Job: keep dust and rain out of a greased ball bearing, and let old grease out when new grease is pumped in. Heights are from the carrier's flat inner face, positive outward.

- Carrier: steel ring 0.4 mm thick, bore 64 mm. Inside 66 mm across it is stepped outward, so its underside there is at 0.9. The lip is fixed to this edge.
- Running face: ground steel, 57 mm across, plain up to 3.0. It turns at up to 3,700 rpm.
- Ball cage at -0.7; a washer 56 mm across turns at 3.5.
- Vent outward below 1 bar.
- Lithium grease, -20 to 100 °C at the bearing.
- Two per bearing, 40,000 a year.

At 3,700 rpm the face passes at π × 0.057 × 61.7 = 11 m/s, so the lip must press lightly and evenly. Nitrile suits the grease and temperature, though 100 °C is about its limit for long running. It is moulded and vulcanised straight onto the carrier, which leaves no joint to leak.

The rubber holds the steel on two faces: the edge of the 64 mm bore and a 1 mm band beneath the step. It stays flush at 0, so the cage clears it.

The lip's bore is 56.4 mm, 0.6 under the running face, a stretch of about 1%. It bends at a neck about 0.8 mm thick, which should keep the force near 5 N, still to be tested. The lip leans outward, so pressure from inside lifts it and grease escapes, while dirt from outside meets a closed edge. Its tip ends at 2.2, leaving 1.3 mm to the washer.

The part in CadQuery (millimetres):

```python
"""Seal lip."""

import cadquery as cq

INNER_D = 57
CARRIER_T = 0.4
CARRIER_BORE = 64
STEP_H = 0.9
LIP_H, LIP_T, LIP_ROOT_R, LIP_FOLD_R = 2.2, 0.5, 30.5, 30.1
LIP_D, LIP_NECK, LIP_HEEL_R, LIP_BOND_R = INNER_D - 0.6, 0.8, 29.6, 33  # the lip flexes at its neck and presses with about 5 N

bore, tip, face = CARRIER_BORE / 2, LIP_D / 2, STEP_H + CARRIER_T
lip = (
    cq.Workplane("XZ")  # the lip leans outward, so that spent grease lifts it
    .polyline([
        (LIP_BOND_R, 0), (LIP_BOND_R, STEP_H), (bore, STEP_H), (bore, face), (LIP_ROOT_R, face), (LIP_FOLD_R, LIP_NECK),
        (tip + LIP_T, LIP_H), (tip, LIP_H), (tip, LIP_H - LIP_T), (LIP_HEEL_R, 0),
    ])
    .close()
    .revolve(360, (0, 0, 0), (0, 1, 0))
)

result = lip
```
